This piece turns on a robot's base and carries its shoulder. Datum is its vertical axis and underside. Below, a reducer mounts on a 170 pilot and sixteen M8 on 184; its gear, 148.5 across, turns up to 40 above the underside. The gear's hub runs in a 60 × 78 × 10 bearing, 43 up, and a fixed 45 mm cable tube rises along the axis through a 45 × 62 × 8 seal, 54 up. An upright servo (pilot 95, four M8 on 115) sits 97.5 behind, 72 up. The shoulder axis lies 100 forward and 180 up. Its reducer (flange 183, pilot 150, sixteen M8 on 167) seats 57 to the far side, and a like servo 12 to the far side, facing the near side. Shoulder torque peaks at 1,500 N m. Two 22 mm stop pins (from the shoulder axis 38 forward, 112 down; 117 back, 14 up) are pressed 30 deep; in a crash each starts to bend at 14 kN and may harden to 25 kN, applied 43 above its seat. The buffer that ends the turning hangs from the underside, 122 forward, on a 22 mm core that stands 25 deep and is held by an M10 screw. A spool plate mounts 107 to the near side on three M8 points. Build rate: 300 yearly.

Two drives at right angles have to stay in line under 1,500 N m, so one casting holds both. The stop pins settle the material: about the seat's middle, 25 kN × 58 mm is 1.45 kN m, which bears on 22 × 30 with 4M/dL² = 293 MPa. Cast aluminium would yield; ductile iron in a closed hole takes it once.

It is sand cast, parted 30 mm to the far side of the axis, with 1.5° of draft and a few millimetres of stock on machined faces. An upright cheek 55 thick surrounds the shoulder reducer and runs down into a round drum; a sloping haunch braces the two at the front. A core forms the gear room, finished to 160 across and 43 deep, which clears the gear by 5.75 all round and by 3 above.

Each stop pin rises through a slot 24 wide and 35 deep, so that it can bend along its length. Bosses carry the spool plate out to its plane.

The model, in build123d:

```python
"""Turret. The origin lies on the vertical axis, 200 below the underside; x runs to the rear, y to the far side, z up. J1 is the vertical axis, J2 the shoulder's."""

import math
from dataclasses import dataclass
from functools import cache
from build123d import *

UP, DOWN, REAR, FRONT, FAR, NEAR = (0, 0, 1), (0, 0, -1), (1, 0, 0), (-1, 0, 0), (0, 1, 0), (0, -1, 0)
CENTRE = ((0, 0),)
PITCH = {3: 0.5, 4: 0.7, 5: 0.8, 6: 1.0, 8: 1.25, 10: 1.5, 12: 1.75}
DRILL_POINT = 140
LEAD_IN = 0.5  # chamfer on bores and spigots
STOCK = 3  # machining stock on castings
DRAFT = 1.5
GAUGE_PIN = 8


def facing(way, x=0, y=0, z=0):
    """The plane through a point that looks that way; its first axis is x, or y where it looks along x."""
    return Plane((x, y, z), x_dir=FAR if way in (REAR, FRONT) else REAR, z_dir=way)


def side(y):
    """The plane at y on which a sketch is drawn in x and z."""
    return facing(NEAR, y=y)


def polar(radius, angle):
    return radius * math.cos(math.radians(angle)), radius * math.sin(math.radians(angle))


def bolt_circle(pcd, count, start=0):
    return tuple(polar(pcd / 2, start + 360 * k / count) for k in range(count))


@dataclass(frozen=True)
class Holes:
    """Like holes in one face. depth is that of the thread or the full diameter; seat is a counterbore (diameter, depth), sunk a countersink's diameter."""

    plane: Plane
    spots: tuple
    d: float
    depth: float
    pitch: float = 0
    through: bool = False
    seat: tuple = (0, 0)
    reamed: bool = False
    sunk: float = 0

    @property
    def drill_d(self):
        return round(self.d - self.pitch + 0.01, 1)

    @property
    def drill_depth(self):
        return self.depth + (0 if self.through else 3 * self.pitch + 1.5 * self.reamed)

    def places(self, above=0):
        """Where the screws' heads bear, that far above the face or the counterbore's floor."""
        return [self.plane.location * Pos(u, v, above - self.seat[1]) for u, v in self.spots]

    def threads(self):
        point = lambda *p: tuple(self.plane.from_local_coords(p))
        return [{"male": False, "d": self.d, "pitch": self.pitch, "from": point(u, v, -self.seat[1]), "to": point(u, v, -self.depth)} for u, v in self.spots]


def tapped(plane, spots, size, depth, pitch=None, **more):
    return Holes(plane, spots, size, depth, pitch or PITCH[size], **more)


def gauge_hole(plane, spots, depth, **more):
    return Holes(plane, spots, GAUGE_PIN, depth, reamed=True, **more)


@dataclass(frozen=True)
class Bore:
    """A stepped bore: (diameter, depth from the face) for each step, widest first; fits lists the diameters held to H7, which get a lead-in."""

    plane: Plane
    steps: tuple
    fits: tuple = ()


def turned(profile, plane=Plane.XY):
    """The solid that a profile of (radius, height) sweeps round the plane's normal."""
    outline = Face(Wire.make_polygon([(r, 0, z) for r, z in profile]))
    return Solid.revolve(outline, 360, Axis.Z).moved(plane.location)


def drill(*patterns):
    for h in patterns:
        tip = h.drill_depth + h.drill_d / 2 / math.tan(math.radians(DRILL_POINT / 2))
        mouth = [(0, 0), (h.seat[0] / 2, 0), (h.seat[0] / 2, -h.seat[1]), (h.d / 2, -h.seat[1])] if h.seat[0] else [(0, 0), (h.d / 2, 0)]
        if h.sunk:
            mouth = [(0, 0), (h.sunk / 2, 0), (h.d / 2, (h.d - h.sunk) / 2)]
        pilot = [(h.drill_d / 2, -h.depth)] if h.pitch else []
        point = [(h.drill_d / 2, -h.drill_depth)] if h.drill_depth > h.depth else []
        end = [(0, -h.depth)] if h.through else [*pilot, *point, (0, -tip)]
        add([turned([*mouth, (h.d / 2, -h.depth), *end], Plane(h.plane.location * Pos(u, v))) for u, v in h.spots], mode=Mode.SUBTRACT)


def bore(*bores):
    for b in bores:
        profile, top = [(0, 0)], 0
        for d, depth in b.steps:
            profile += [(d / 2 + LEAD_IN, -top), (d / 2, -top - LEAD_IN)] if d in b.fits else [(d / 2, -top)]
            profile.append((d / 2, -depth))
            top = depth
        add(turned([*profile, (0, -top)], b.plane), mode=Mode.SUBTRACT)


def face_off(plane, length=900, width=900, depth=30):
    """Takes away what stands before a machined face."""
    add(Solid.make_box(length, width, depth, Plane(plane.location * Pos(-length / 2, -width / 2))), mode=Mode.SUBTRACT)


def wrapped(circles, inset=0, plane=Plane.XY):
    """The outline of arcs and tangents round circles (x, y, radius), taken anticlockwise; a negative radius is a hollow."""
    rounds = [(Vector(x, y), r - inset) for x, y, r in circles]
    ways = []
    for (a, ra), (b, rb) in zip(rounds, rounds[1:] + rounds[:1]):
        along, lean = (b - a).normalized(), (ra - rb) / (b - a).length
        ways.append(along * lean + Vector(along.Y, -along.X) * math.sqrt(1 - lean**2))
    edges = []
    for k, ((a, ra), (b, rb)) in enumerate(zip(rounds, rounds[1:] + rounds[:1])):
        come, go = ways[k - 1], ways[k]
        edges += [Edge.make_tangent_arc(a + come * ra, Vector(-come.Y, come.X), a + go * ra), Edge.make_line(a + go * ra, b + go * rb)]
    return Face(Wire(edges)).moved(plane.location)


def oblong(u0, u1, v0, v1, r):
    """The four corner circles of a rounded rectangle."""
    return ((u1 - r, v0 + r, r), (u1 - r, v1 - r, r), (u0 + r, v1 - r, r), (u0 + r, v0 + r, r))


def drafted(circles, plane, ahead, behind, draft=(DRAFT, DRAFT), edge=(0, 0), inset=0):
    """An outline on the parting plane drawn out to both sides with draft; edge rounds the rim at each end."""
    with BuildPart() as block:
        for way, length, angle, radius in zip((1, -1), (ahead, behind), draft, edge):
            if length:
                outline = wrapped(circles, inset, plane)
                extrude(outline if way > 0 else -outline, length, taper=angle)
            if radius:
                fillet(block.faces().sort_by(Axis(plane.origin, plane.z_dir * way))[-1].edges(), radius)
    return block.part


def boss(plane, d, ahead, behind=0):
    """A round boss, d across on the parting plane, with draft."""
    slope = math.tan(math.radians(DRAFT))
    back = [(0, -behind), (d / 2 - slope * behind, -behind)] if behind else [(0, 0)]
    return turned([*back, (d / 2, 0), (d / 2 - slope * ahead, ahead), (0, ahead)], plane)


def clip_eye(d):
    """The middle of a cable clip's eye, from its screw."""
    return d / 2 + 11, 0, d / 2 + 2.5


def from_far(spots):
    """Spots given in x and z, as a face that looks to the far side has them."""
    return tuple((x, -z) for x, z in spots)


J2_X, J2_Z = -100, 380
J2_POSE = 30
SHOULDER = Pos(J2_X, 0, J2_Z)
ARM = SHOULDER * Rot(0, J2_POSE, 0)
J1_GAUGE = (80, 80)
J2_GAUGE = (18, 103)


def from_arm(spot, frame=Location()):
    """A spot in x and z of the upper arm, as a neighbouring link has it."""
    x, _, z = (frame.inverse() * ARM * Pos(spot[0], 0, spot[1])).position
    return x, z


@dataclass(frozen=True)
class Servo:
    """An AC servo with brake and absolute encoder; the flange lies on z = 0 and the shaft points up."""

    frame: float
    body: float
    cap: float
    cap_d: float
    flange: float
    pilot: float
    pcd: float
    screw: int
    shaft_d: float
    shaft: float
    shoulder: float
    key: float
    rotor: tuple

    @property
    def spots(self):
        return bolt_circle(self.pcd, 4, 45)

    @property
    def o_ring(self):
        return self.pilot - 2 * MOTOR_CORD - 1


SERVO_1500 = Servo(100, 122, 40, 74, 12, 95, 115, 8, 19, 38, 6, 6, (56, 62))


@dataclass(frozen=True)
class Reducer:
    """A reducer with its own output bearings. Heights run from the flange's seat toward the output face."""

    flange_d: float
    flange: float
    pcd: float
    screws: int
    screw: int
    body_d: float
    back: float
    nose: float
    output_d: float
    output: float
    output_pcd: float
    output_screws: int
    output_screw: int
    bore: float

    @property
    def spots(self):
        return bolt_circle(self.pcd, self.screws, 180 / self.screws)

    @property
    def o_ring(self):
        return round(self.body_d - 2 * CORD)

    @property
    def output_spots(self):
        return bolt_circle(self.output_pcd, self.output_screws, 180 / self.output_screws)

    @property
    def output_threads(self):
        return tapped(facing(UP, z=self.output), self.output_spots, self.output_screw, 1.8 * self.output_screw)


J1_UNIT = Reducer(200, 22, 184, 16, 8, 170, -28, 30, 150, 40, 116, 8, 12, 50)
J2_UNIT = Reducer(183, 22, 167, 16, 8, 150, -21, 35, 130, 44, 100, 8, 12, 34)
CORD = 2.5
MOTOR_CORD, MOTOR_RECESS = 2, 4  # an O-ring under each wet motor's pilot
PLUG, SMALL_PLUG, PLUG_PITCH = 10, 8, 1
GEAR_MODULE = 1.5
PINION_TEETH = 33
GEAR_TEETH = 97
J1_MOTOR_X = GEAR_MODULE * (PINION_TEETH + GEAR_TEETH) / 2
J1_TUBE_D = 45
TURRET_Z, TURRET_R, TURRET_FLANGE, DRUM_R, DRUM_TOP = 200, 104, 222, 93, 266
TURRET_PARTING, CHEEK_NEAR, CHEEK_FAR, CHEEK_R, CHEEK_FACED = 30, 24, 79, 102, 108
J1_MOTOR_Z, J2_MOTOR_Y, J2_SEAT_Y = 272, 12, 57
GEAR_ROOM_D = 160
GEAR_CEILING = 243
HUB_BEARING, TUBE_SEAL = (60, 78, 10), (J1_TUBE_D, 62, 8)  # bore, outside, width
SEAL_Z = GEAR_CEILING + HUB_BEARING[2] + 1
BUFFER_D = 34
BUFFER_CORE = 22
J1_BUFFER_X = -122
J2_STOP_R = 118
J2_STOP_ANGLES = (251, 7)
J1_SPIGOT, J2_SPIGOT = 25, 30  # so deep the buffers' cores stand in their seats, which take the blow
J2_BUFFERS = tuple((J2_X + x, J2_Z + z) for x, z in (polar(J2_STOP_R, angle) for angle in J2_STOP_ANGLES))
J2_SLOT_WIDTH, J2_SLOT_RUN, J2_SLOT_DEPTH = 24, 23, 35  # each J2 core rises free through a slot, along which an overrun bends it
J2_SLOTS = [((x, z), (x + u, z + v)) for (x, z), angle, turn in zip(J2_BUFFERS, J2_STOP_ANGLES, (90, -90)) for u, v in [polar(J2_SLOT_RUN, angle + turn)]]
CHEEK = ((8, 217, 12), (8, 412, 14), (-24, 462, 12), (J2_X, J2_Z, CHEEK_R), (*J2_BUFFERS[0], 17.5), (-104, 215, 12))
HAUNCH = ((-70, 200, 6), (-70, 304, 6), (-164, 302, 8), (-134, 200, 6))  # the cheek's foot, over the J1 buffer
HAUNCH_NEAR, HAUNCH_FAR, HAUNCH_SLOPE = -20, 44, (228, 312)
BEAD_D, BEAD_R, BEAD_SUNK, BEAD_ANGLES, BEAD_FOOT = 10, CHEEK_R - 7.5, 1.5, (78, 205), ((-153, 3, 269), (-133, HAUNCH_NEAR + 6, 214))  # the raised rim of the cheek
PLUG_BOSS = (24, 3)
SPOOL_PLATE_Y = -107
SPOOL_BOSSES = ((0, 212), (130, 212), (93, 248))
J1_CAVITY = Bore(
    facing(DOWN, z=TURRET_Z),
    ((J1_UNIT.body_d, 10), (GEAR_ROOM_D, GEAR_CEILING - TURRET_Z), (HUB_BEARING[1], SEAL_Z - TURRET_Z), (TUBE_SEAL[1], SEAL_Z + TUBE_SEAL[2] - TURRET_Z), (J1_TUBE_D + 2, DRUM_TOP + 1 - TURRET_Z)),
    (J1_UNIT.body_d, HUB_BEARING[1], TUBE_SEAL[1]),  # the bearing's outer ring slides and floats in its seat
)
J1_CASE_THREADS = tapped(J1_CAVITY.plane, J1_UNIT.spots, 8, 15)
J1_BUFFER_SEAT = Bore(facing(DOWN, J1_BUFFER_X, 0, TURRET_Z), ((BUFFER_CORE, J1_SPIGOT),), (BUFFER_CORE,))
J1_BUFFER_THREAD = tapped(J1_BUFFER_SEAT.plane.offset(-J1_SPIGOT), CENTRE, 10, 15.5)
J1_MOTOR_SEAT = Bore(facing(UP, J1_MOTOR_X, 0, J1_MOTOR_Z), ((SERVO_1500.pilot, MOTOR_RECESS), (56, J1_MOTOR_Z - TURRET_FLANGE)), (SERVO_1500.pilot,))
J1_MOTOR_THREADS = tapped(J1_MOTOR_SEAT.plane, SERVO_1500.spots, 8, 17)
J1_PLUGS = tapped(facing(DOWN, z=GEAR_CEILING), ((-44, 46), (16, 66), (40, -61)), SMALL_PLUG, DRUM_TOP - GEAR_CEILING, PLUG_PITCH, through=True)
J2_CAVITY = Bore(facing(FAR, J2_X, CHEEK_FAR, J2_Z), ((J2_UNIT.flange_d + 1, CHEEK_FAR - J2_SEAT_Y), (J2_UNIT.body_d, 45), (40, CHEEK_FAR - J2_MOTOR_Y)), (J2_UNIT.body_d,))
J2_CASE_THREADS = tapped(facing(FAR, J2_X, J2_SEAT_Y, J2_Z), J2_UNIT.spots, 8, 15)
J2_MOTOR_SEAT = Bore(facing(NEAR, J2_X, J2_MOTOR_Y, J2_Z), ((SERVO_1500.pilot, MOTOR_RECESS),), (SERVO_1500.pilot,))
J2_MOTOR_THREADS = tapped(J2_MOTOR_SEAT.plane, SERVO_1500.spots, 8, 14.5)
J2_PLUGS = tapped(facing(NEAR, J2_X, CHEEK_NEAR - PLUG_BOSS[1], J2_Z), bolt_circle(134, 2), PLUG, 10 + PLUG_BOSS[1], PLUG_PITCH, through=True, seat=(16, 2 + PLUG_BOSS[1]))
J2_BUFFER_SEATS = Holes(facing(FAR, y=CHEEK_FAR - J2_SLOT_DEPTH), from_far(J2_BUFFERS), BUFFER_CORE, J2_SPIGOT, reamed=True)  # the rear one runs through its boss
J2_SLOT_FLOORS = [wrapped([(*end, J2_SLOT_WIDTH / 2) for end in from_far(ends)], plane=J2_BUFFER_SEATS.plane) for ends in J2_SLOTS]
BUFFER_FACE = Bore(Plane(J2_BUFFER_SEATS.places(J2_SLOT_DEPTH + 2 * STOCK)[0]), ((BUFFER_D + 6, 2 * STOCK),))
CLIP_Z, CLIP_BOSS, BOOT_NECK = 366, 18, 19  # the first clip holds the harness and its boot on the J1 axis, the second leads it past the J1 motor
CLIP_THREADS = [tapped(facing(NEAR, -clip_eye(BOOT_NECK)[0], J2_MOTOR_Y, CLIP_Z), CENTRE, 5, 12), tapped(facing(REAR, 20.8, 58, 318), CENTRE, 5, 12)]
J2_POST_THREAD = tapped(facing(FAR, J2_X + 65, CHEEK_FAR, J2_Z - 86), CENTRE, 6, 12)
TURRET_GAUGES = gauge_hole(facing(DOWN, *J1_GAUGE, TURRET_Z), CENTRE, TURRET_FLANGE - TURRET_Z, through=True), gauge_hole(facing(FAR, y=CHEEK_FAR), from_far([from_arm(J2_GAUGE)]), 14)
SPOOL_THREADS = tapped(side(SPOOL_PLATE_Y), SPOOL_BOSSES, 8, 13)


def turret_block(circles, near, far, edge=(0, 0)):
    return drafted(circles, side(TURRET_PARTING), TURRET_PARTING - near, far - TURRET_PARTING, edge=edge)


@cache
def turret_outside():
    pad = SERVO_1500.frame / 2 + 4
    with BuildPart() as drum:
        with BuildSketch(Plane.XZ) as half:
            Polygon((0, TURRET_Z - 10), (TURRET_R, TURRET_Z - 10), (TURRET_R, TURRET_FLANGE), (DRUM_R, TURRET_FLANGE), (DRUM_R, DRUM_TOP + 0.5), (0, DRUM_TOP + 0.5), align=None)
            fillet(half.vertices().group_by(Axis.Y)[1], 4.5)
            fillet(half.vertices().group_by(Axis.Y)[-1].sort_by(Axis.X)[-1], 9)
        revolve(axis=Axis.Z)
        add(turret_block(oblong(-200, 200, TURRET_Z - 2 * STOCK, DRUM_TOP, 8), -120, 120), mode=Mode.INTERSECT)
    with BuildPart() as haunch:
        add(turret_block(HAUNCH, HAUNCH_NEAR - 1, HAUNCH_FAR, (0, 4)))
        with BuildSketch(Plane.YZ) as slope:
            Polygon((HAUNCH_NEAR, 0), (CHEEK_FAR, 0), (CHEEK_FAR, HAUNCH_SLOPE[1]), (CHEEK_NEAR, HAUNCH_SLOPE[1]), (HAUNCH_NEAR, HAUNCH_SLOPE[0]), align=None)
            fillet(slope.vertices().group_by(Axis.Y)[1], 30)
        extrude(amount=-200, mode=Mode.INTERSECT)
        fillet(haunch.edges(Select.NEW), 4)
    with BuildPart() as bead:
        with BuildLine() as path:
            crown = add(facing(NEAR, J2_X, CHEEK_NEAR + BEAD_SUNK, J2_Z) * Edge.make_circle(BEAD_R, Plane.XY, *BEAD_ANGLES)).edge()
            Spline(crown @ 1, *BEAD_FOOT, tangents=(crown % 1, (0.3, 0.3, -1)))
        with BuildSketch(Plane(crown @ 0, FAR, crown % 0)):
            Circle(BEAD_D / 2)
        sweep(path=path.wire())
    with BuildPart() as turret:
        add(turret_block(CHEEK, CHEEK_NEAR, CHEEK_FAR + STOCK, (5, 0)))
        add(drafted(oblong(J2_X - pad, J2_X + pad, J2_Z - pad, J2_Z + pad, 10), side(CHEEK_NEAR + 4), CHEEK_NEAR + 4 - J2_MOTOR_Y + STOCK, 0))
        fillet(turret.edges(Select.NEW), 4)
        add(drum.part)
        add(haunch.part)
        add(bead.part)
        add([boss(Plane(place).offset(-8), PLUG_BOSS[0], 8) for place in J2_PLUGS.places(J2_PLUGS.seat[1])])
        add(turret_block(((*J2_SLOTS[1][1], 19), (*J2_BUFFERS[1], 22), (-6, 398, 22), (6, 362, 10)), CHEEK_NEAR - 3, CHEEK_FAR + STOCK))
        add(boss(facing(NEAR, J2_BUFFERS[1][0], TURRET_PARTING, J2_BUFFERS[1][1]), 40, TURRET_PARTING - CHEEK_FAR + J2_SLOT_DEPTH + J2_SPIGOT))
        add(turret_block(oblong(J1_GAUGE[0] - 20, J1_GAUGE[0] + 13, TURRET_Z - 2 * STOCK, TURRET_FLANGE, 7), 20, J1_GAUGE[1] + 12, (0, 4)))
        add(turret_block(oblong(-108, -60, TURRET_Z + 6, DRUM_TOP + 4, 6), HAUNCH_NEAR - 3, 42, (4, 0)))
        add(turret_block(oblong(48, J1_MOTOR_X + pad - 5, TURRET_Z - 2 * STOCK, J1_MOTOR_Z - 4, 9), 5 - pad, pad - 5, (6, 6)))
        add(turret_block(oblong(J1_MOTOR_X - pad, J1_MOTOR_X + pad + 1, J1_MOTOR_Z - 16, J1_MOTOR_Z + 6, 6), 1 - pad, pad - 1, (3, 3)))
        add([boss(facing(NEAR, x, TURRET_PARTING, z), 29, TURRET_PARTING - SPOOL_PLATE_Y + STOCK) for x, z in SPOOL_BOSSES])
        add(boss(CLIP_THREADS[0].plane.offset(J2_MOTOR_Y - TURRET_PARTING), CLIP_BOSS, TURRET_PARTING - J2_MOTOR_Y + STOCK))
    return turret.part


@cache
def make_turret():
    with BuildPart() as turret:
        add(turret_outside())
        face_off(J1_CAVITY.plane)
        face_off(J2_CAVITY.plane, width=2 * CHEEK_FACED)
        face_off(J1_MOTOR_SEAT.plane, 120, 120)
        face_off(J2_MOTOR_SEAT.plane, 120, 120)
        face_off(CLIP_THREADS[0].plane, CLIP_BOSS, CLIP_BOSS)
        face_off(SPOOL_THREADS.plane)
        bore(J1_CAVITY, J1_MOTOR_SEAT, J2_CAVITY, J2_MOTOR_SEAT, BUFFER_FACE, J1_BUFFER_SEAT)
        extrude(J2_SLOT_FLOORS, J2_SLOT_DEPTH + 2 * STOCK, FAR, mode=Mode.SUBTRACT)
        drill(J1_CASE_THREADS, J1_BUFFER_THREAD, J1_MOTOR_THREADS, J1_PLUGS, J2_CASE_THREADS, J2_MOTOR_THREADS, J2_PLUGS, J2_BUFFER_SEATS, *CLIP_THREADS, SPOOL_THREADS)
        drill(J2_POST_THREAD, *TURRET_GAUGES)
    return turret.part


result = make_turret()
```
